- Covers the blades of a radial fan wheel and leads the incoming air round into them.
- Datum: wheel axis; z = 0 is 31.5 mm above the wheel's back disc, where the air passage ends.
- Wheel: 190 mm in diameter, glass-filled PA6. Its seven blades follow an arc through radius 62 at 0°, 76 at 19° and 92.5 at 36°. Their tops, 1.7 mm thick, reach z = 0.6 and carry tapered tongues up to z = 1.4. The joint is permanent.
- Inlet ring above, standing still: a collar of 127.6 mm outside diameter whose lower end is at z = 9, with a 0.7 mm chamfer on its outer edge. The running gap should be 1.5 to 3 mm, and the overlap 1 to 3 mm.
- Speed 2,500 rpm, 25 m/s at the rim. The case's pressure pushes on it with up to 240 Pa.
- Air of 5 to 40 °C, running continuously.
- One per fan, 2,000 a year.

Because the joint to the blades is permanent and the blades are glass-filled PA6, I mould the shroud in the same PA6-GF30 and weld it on with ultrasound. Unlike plastics would not fuse.

It is a ring 2.5 mm thick and 190 mm across, flush with the wheel. The eye has a 132 mm bore, which leaves 2.2 mm round the inlet collar: room for run-out, with little air leaking back. The eye's lip stands 11 mm high and so overlaps the collar by 2 mm. Over those 2 mm it is straight, so the gap stays even down to the collar's chamfer, where it widens to 2.9 mm.

Below the lip the wall turns outward with a 9 mm radius on the air's side, because the stream has to turn from downward to radial there.

Seven grooves, 1.4 mm deep, take the blade tops and their tongues. They are moulded 0.25 mm narrower than they end up; that plastic melts as the blades sink in. The welds carry little: 240 Pa on 0.0147 m² is 3.5 N over all seven. The spin loads them more. At 2,500 rpm each blade, about 5.3 g at a radius of 76 mm, pulls outward with 28 N, and its weld takes about half of that, 14 N. On some 60 mm² of weld this is about 0.2 MPa.

The part in build123d (millimetres):

```python
"""Fan shroud. As welded. Its grooves are moulded narrower by the shear that melts as the blades sink in."""

from math import radians, tan
from build123d import *

SHEET = 1
WHEEL_R = 95
SHROUD_T = 2.5
EYE_R = 66
EYE_BEND = 9
EYE_LIP = 2
GROOVE = 0.6
BLADES = 7
BLADE_H = 31.5
BLADE_T = 2.4
BLADE_DRAFT = 0.6
TONGUE_H = 0.8
BLADE_LINE = ((62, 0), (76, 19), (92.5, 36))  # radius and angle: curved backward for a clockwise wheel


def bent(*corners, t=SHEET, inside=None):
    """Section of even thickness whose outside runs anticlockwise through the corners."""
    start, *points = map(Vector, corners)
    with BuildSketch() as section:
        with BuildLine():
            for corner, after in zip(points, points[1:]):
                way_in, way_out = (corner - start).normalized(), (after - corner).normalized()
                setback = ((inside or t) + t) * tan(radians(way_in.get_angle(way_out) / 2))
                flat = Line(start, corner - way_in * setback)
                start = corner + way_out * setback
                TangentArc(flat @ 1, start, tangent=way_in)
            Line(start, points[-1])
            offset(amount=t, side=Side.LEFT)
        make_face()
    return section.sketch


def blades(thickness):
    line = Edge.make_three_point_arc(*(Vector(r, 0).rotate(Axis.Z, angle) for r, angle in BLADE_LINE))
    with BuildSketch() as plan:
        with PolarLocations(0, BLADES):
            SlotArc(line, thickness)
    return plan.sketch


shear = 0

tip = BLADE_T - 2 * BLADE_H * tan(radians(BLADE_DRAFT))
with BuildPart() as shroud:
    with BuildSketch(Plane.XZ):
        add(bent((EYE_R, EYE_BEND + EYE_LIP), (EYE_R, 0), (WHEEL_R, 0), t=SHROUD_T, inside=EYE_BEND - SHROUD_T))
    revolve(axis=Axis.Z)
    extrude(blades(tip - shear), GROOVE + TONGUE_H, mode=Mode.SUBTRACT)

result = shroud.part
```
